A wheeled oil tank carries a height-adjustable drain bowl on a tube, and this part holds that tube's clamp in the tank's dome. Measured down from the part's top, the dome (1.5 mm steel, 25° slope) crosses it between 53 and 76 mm, and a 1.5 mm tie plate with a 48.4 mm hole meets it at 103.5 to 105 mm. A slotted bush, 41.8 mm across and 38 mm deep, drops in from above. It wedges on a cone of 8° per side that is 44.4 mm across at the top, and carries a 38 × 2.5 mm O-ring 18 mm down in a 38 mm groove. An M48 × 1.5 nut reaches 13 mm down outside and pulls the bush in. The bowl can be pushed sideways with 125 N, 1,078 mm above the top. Hot oil, 0.5 bar inside and full vacuum occur; 3,000 are needed a year.

The nut and the bush leave a narrow ring of metal, so this is a turned S235 sleeve: 48 mm outside, 42 mm bore, 109 mm long. Plain weldable steel suits the joints at the dome and the tie plate. The foot passes the plate by 4 mm, which leaves an edge for the weld.

The 8° cone runs from 44.4 mm at the mouth to the bore, 8.5 mm down. The O-ring at 18 mm therefore seals on a straight bore, with 2 mm of room for its 2.5 mm cord, a 20 % squeeze.

The thread is 17 mm long, 4 mm more than the nut covers, so the nut can still be tightened. At the thread's lower end the side push gives 125 N × 1,095 mm / 3,037 mm³ = 45 MPa. A 1 mm chamfer starts the nut. Thread, cone and bore are masked when the tank is powder coated.

The model, in OpenSCAD:

```openscad
// Riser neck.

$fn = 96;

M48F = [48, 1.5, 46.5];
NECK_BORE = 42;
NECK_MOUTH = 44.4;
RISER_CONE = 8;
RISER_NECK_Z = 700;
NECK_FOOT = 591;

// The point at that radius on the cone in the neck's mouth, which seats the slotted bush
function on_cone(r, cone) = [r, (r - NECK_MOUTH / 2) / tan(cone)];

top = RISER_NECK_Z;
cone = RISER_CONE;

r = M48F[0] / 2;
bore = NECK_BORE / 2;

module neck() {
    rotate_extrude()
        polygon([
            [bore, NECK_FOOT - top],
            [r, NECK_FOOT - top],
            [r, -1],
            [r - 1, 0],
            [NECK_MOUTH / 2, 0],
            on_cone(bore, cone)
        ]);
}

neck();
```
